At the hand of a classroom robot arm, this part carries a suction cup holder and a sensor side by side, and the cup lifts 500 g. From the wrist axis forwards, the hand has a pocket from 10.5 to 19.5 mm, 3.3 mm high and 18 mm wide with ends rounded to 1.5 mm, into which two M3 screws rise at 14.5 mm, 4 mm to each side, with a third pressing from above. The cup holder (M10 × 1, nuts 14 mm across flats) stands at 36 mm and the 42 g sensor (M18 × 1, nuts 24 mm in diameter) at 61 mm, both upright and clamped between their nuts; 300 hands a year need one.

All the interfaces are holes and one tongue, so this is a flat plate cut in a single laser pass. Clear 3 mm acrylic lets pupils see the part and the cup from above, and needs no finishing. The pocket's 3.3 mm takes extruded sheet at the thick end of its tolerance. Cast sheet can be 0.7 mm over, 3.7 mm, and would not go in, so the order must say extruded.

The load bends the plate at the pocket's mouth, 16.5 mm behind the cup: 4.9 × 16.5 = 81 N mm, about 105 N mm with holder and sensor. Over a 15 × 3 mm tongue that is 105 / 22.5 = 5 MPa, low enough for a brittle plastic.

The tongue is 15 mm wide, to suit the flat part of the pocket, and has two 3.4 mm holes for the screws from below, so it cannot slide out if the clamp loosens. The plate widens to 20 mm round the 10.2 mm cup hole and to 24 mm, the sensor nut's size, round the 18.5 mm hole, where 2.75 mm remains at each side. The tip's corners are rounded to 3 mm.

The part in CadQuery (millimetres):

```python
"""Tool plate."""

import cadquery as cq

CHAMFER = 0.3
CLEAR = {2: 2.4, 2.5: 2.9, 3: 3.4, 4: 4.5}  # clearance holes, ISO 273
TOOL_T = 3
TOOL_ROOT = 10.5
TOOL_TIP = 75
TOOL_W = 24
TOOL_NECK_W = 20
TOOL_NECK = 42
TONGUE_W = 15
TONGUE_FLARE = (20.5, 29)
TOOL_PINS, TOOL_PIN_HOLE = [(14.5, -4), (14.5, 4)], CLEAR[3]  # two set screws from below pin the plate in its pocket
CUP_X, SENSOR_X, CUP_HOLE, SENSOR_HOLE = 36, 61, 10.2, 18.5

tongue, neck, side, r = TONGUE_W / 2, TOOL_NECK_W / 2, TOOL_W / 2, 3
edge = [(TOOL_ROOT + CHAMFER, tongue), (TONGUE_FLARE[0], tongue), (TONGUE_FLARE[1], neck), (TOOL_NECK, neck), (TOOL_NECK + 2 * r, side), (TOOL_TIP, side)]

plate = (
    cq.Workplane("XY")
    .polyline([(x, -y) for x, y in edge] + edge[::-1])
    .close()
    .extrude(TOOL_T)
    .edges("|Z")
    .edges(">X")
    .fillet(r)
)

for d, places in ((CUP_HOLE, [(CUP_X, 0)]), (SENSOR_HOLE, [(SENSOR_X, 0)]), (TOOL_PIN_HOLE, TOOL_PINS)):
    plate = plate.faces(">Z").workplane(origin=(0, 0, 0)).pushPoints(places).hole(d)

result = plate
```
